- Top member of a book press: it is the fixed nut for the pressing screw and ties two uprights together.
- Datum: the centre of the member, on the screw's vertical axis.
- Screw: beech, right-hand 90° V thread, 55 mm over the crests, 45 at the root, 12 pitch, 1 mm flats. Below the thread is a 90° cone, 55 at its wide end, which must stop the screw on the way up.
- Uprights: 96 wide, 18 thick, outer faces 310 each side of the datum. Each has a dovetail waist, 84 wide at 27.5 above the datum and narrowing 8° a side over 55.5 downward. The shoulder above the waist takes the upward force.
- Load: 2,000 N upward from the screw, for hours.
- Rooms at 35 to 65% humidity; the screw must never bind.
- The workshop has no tap this large, and its lathe won't swing a piece this long.
- Sixty a year.

The uprights fix the length at 620 mm and the height at 55 mm; width is free. At 120 mm, the thread leaves 61.7 mm of wood in the middle. The moment of 301 N·m then gives 9.7 MPa, comfortable for beech.

The thread is milled into the bore with a stock 90° double-angle cutter, about four and a half turns. It has 2.5 mm of play on the diameter. Over the year the screw swells about 1.1 mm, while the hole barely grows along the beam's grain. A 90° countersink underneath leads the screw in and seats its cone.

Each end is forked round the waist with 0.2 mm for glue. The top bears on shoulders 6 mm wide; alone, they would see 2,000/432 = 4.6 MPa. The fork's cheeks are 18 mm thick at the top, less 4 mm at the bevelled ends. Long edges are rounded 4 mm and the end corners bevelled. Wax oil finishes wood and thread together.

The part in FreeCAD (millimetres):

```python
"""Beam."""

import math

import FreeCAD as App
import Part
from FreeCAD import Vector

WIDTH = 620
FIT = 0.2
SLIP = 0.5  # the uprights' waists are this much taller than the beam
UPRIGHT_T = 18
BEAM_W = 120
BEAM_H = 55
BEAM_R = 4
BEAM_BEVEL_L, BEAM_BEVEL_W = 8, 4  # at the ends of its front and rear faces
DOVETAIL_W, DOVETAIL_ANGLE = 84, 8  # at the wide end of the upright's waist
WAIST_H = BEAM_H + SLIP
INNER_X = WIDTH / 2 - UPRIGHT_T
THREAD_D = 55
ROOT_D = 45
PITCH = 12
THREAD_FLAT = 1
THREAD_PLAY = 2.5
NUT_FLAT = 0.2  # at the root of the nut's thread
NUT_BORE, NUT_ROOT_D = ROOT_D + THREAD_PLAY, THREAD_D + THREAD_FLAT + THREAD_PLAY
NUT_TURNS = BEAM_H // PITCH + 2


def thread(root_d, flat, mouth_d, turns):
    """A V groove with a flat at its root; it starts on +X at z = 0."""
    mouth = flat + abs(mouth_d - root_d)
    helix = Part.makeLongHelix(PITCH, turns * PITCH, THREAD_D / 2, 0)
    profile = Part.makePolygon([
        Vector(root_d / 2, 0, -flat / 2),
        Vector(mouth_d / 2, 0, -mouth / 2),
        Vector(mouth_d / 2, 0, mouth / 2),
        Vector(root_d / 2, 0, flat / 2),
        Vector(root_d / 2, 0, -flat / 2),
    ])
    solid = Part.Wire(helix.Edges).makePipeShell([profile], True, True, 1)
    if solid.Volume < 0:
        solid.reverse()
    return solid


def waist(play=0):
    """The dovetail that the beam's fork grips; its wide end lies on z = 0."""
    wide = (DOVETAIL_W + play) / 2
    narrow = wide - WAIST_H * math.tan(math.radians(DOVETAIL_ANGLE))
    return Part.Face(Part.makePolygon([
        Vector(0, -wide, 0),
        Vector(0, -narrow, -WAIST_H),
        Vector(0, narrow, -WAIST_H),
        Vector(0, wide, 0),
        Vector(0, -wide, 0),
    ]))


beam = Part.makeBox(WIDTH, BEAM_W, BEAM_H, Vector(-WIDTH / 2, -BEAM_W / 2, -BEAM_H / 2))
beam = beam.makeFillet(BEAM_R, [e for e in beam.Edges if e.BoundBox.XLength > WIDTH / 2])

bevel = Part.Face(Part.makePolygon([
    Vector(BEAM_BEVEL_L, 0, -BEAM_H),
    Vector(0, BEAM_BEVEL_W, -BEAM_H),
    Vector(-BEAM_BEVEL_L, 0, -BEAM_H),
    Vector(0, -BEAM_BEVEL_W, -BEAM_H),
    Vector(BEAM_BEVEL_L, 0, -BEAM_H),
])).extrude(Vector(0, 0, 2 * BEAM_H))
for x in (-WIDTH / 2, WIDTH / 2):
    for y in (-BEAM_W / 2, BEAM_W / 2):
        beam = beam.cut(bevel.translated(Vector(x, y, 0)))

for x in (INNER_X, -WIDTH / 2):
    slot = waist(FIT).extrude(Vector(UPRIGHT_T, 0, 0))
    beam = beam.cut(slot.translated(Vector(x, 0, BEAM_H / 2)))

beam = beam.cut(Part.makeCylinder(NUT_BORE / 2, BEAM_H, Vector(0, 0, BEAM_H / 2), Vector(0, 0, -1)))
# the mouth leads the screw in and stops it
mouth = Part.makeCone(0, THREAD_D / 2, THREAD_D / 2,
                      Vector(0, 0, (THREAD_D - BEAM_H) / 2), Vector(0, 0, -1))
# the groove cuts away the cone's seam on +Y
beam = beam.cut(mouth.rotated(Vector(0, 0, 0), Vector(0, 0, 1), -90))

groove = thread(NUT_ROOT_D - NUT_FLAT, NUT_FLAT, NUT_BORE - THREAD_FLAT / 2, NUT_TURNS)
groove = groove.rotated(Vector(0, 0, 0), Vector(0, 0, 1), 180)
beam = beam.cut(groove.translated(Vector(0, 0, -NUT_TURNS // 2 * PITCH)))

result = beam
Part.show(result)
```
